- Sits between a motor's bearing hub and its cradle ring, and keeps hum out of the cabinet.
- Axial sizes run inward from the hub's outer end.
- Hub: spigot 41.6 mm diameter at the end, 42 mm at 14 mm in. Round it, a 49 mm collar has its top at 11.5 mm in, with four notches at 90°, 14 mm wide, down to 14 mm in at the motor's blower end and 16 mm in at its pulley end.
- Cradle ring: 58 mm bore, 10.5 mm wide, centred 5 mm in, with a 0.5 mm high bead round the middle of its bore.
- Worst load: belt pull on an overhung pulley puts 250 N radially on one mount. The pair shares 1.38 N m of motor torque.
- Warm, with bearing oil close by.
- Pushed on endways, no fasteners.
- 3,000,000 a year, two per motor.

Oil rules out natural rubber, so this is a moulded nitrile ring that grips by its own squeeze. The bore is 40.8 mm, stretched 0.8 to 1.2 mm over the spigot. The outside is 59 mm in a 58 mm ring, and the ring's bead bites in and stops it creeping off.

Friction alone shouldn't have to hold the torque on the hub, so four keys, 14 mm wide and 2.5 mm long, fill the collar's notches, all but the last 2 mm of the deeper ones at the pulley end. Half the torque, 0.69 N m at about 23 mm radius, is 30 N over four key flanks, or about 0.9 MPa. The outside has no keys, so there friction does hold the torque: 0.69 N m at 29 mm radius needs 24 N. A squeeze of about 10%, at a modulus of about 3 MPa, presses with 0.3 MPa on the 6 mm of the ring's bore that lie clear of the groove. That is some 330 N, which holds about 65 N even at an oily friction of 0.2.

A solid ring would be stiff and pass on the hum. A groove 4 mm deep in the outer face leaves two walls of 2.5 to 3.2 mm, which makes it softer and keeps the section more even for curing. The 250 N spread over the spigot's projected area is about 0.5 MPa. The inner edge slopes from the collar out to the ring, which leaves the ring's inner side free.

CAD program (CadQuery, mm):

```python
"""Cushion. z runs outward along the hub's axis; the hub's outer end is at z = 88."""

import cadquery as cq

BLOWER_END = dict(crown=74)
HUB_END = 88
COLLAR_R, COLLAR_TOP, KEY_W, SPIGOT_R = 24.5, 76.5, 14, 21
RING_BORE = 58
RING_W = 10.5
RING_Z = 83
SQUEEZE = 0.5


bore, rim, foot = SPIGOT_R - SQUEEZE - 0.1, RING_BORE / 2 + SQUEEZE, RING_Z - RING_W / 2
groove = [(rim - 2.5, HUB_END), (rim - 3.2, HUB_END - 4), (bore + 3.2, HUB_END - 4), (bore + 2.5, HUB_END)]

ring = (
    cq.Workplane("XZ")
    .polyline([(bore, COLLAR_TOP), (COLLAR_R + 1, COLLAR_TOP), (rim, foot), (rim, HUB_END), *groove, (bore, HUB_END)])
    .close()
    .revolve(360, (0, 0, 0), (0, 1, 0))
    .edges(cq.selectors.BoxSelector((-rim, -rim, HUB_END - 4.1), (rim, rim, HUB_END - 3.9)))
    .fillet(0.8)
)

key_profile = (
    cq.Sketch()
    .rect(3 * COLLAR_R, KEY_W, angle=45)
    .rect(3 * COLLAR_R, KEY_W, angle=135)
    .circle(COLLAR_R, mode="i")
    .circle(bore, mode="s")
)
keys = (
    cq.Workplane("XY", origin=(0, 0, BLOWER_END["crown"]))
    .placeSketch(key_profile)
    .extrude(COLLAR_TOP - BLOWER_END["crown"])
)

result = ring.union(keys)
```
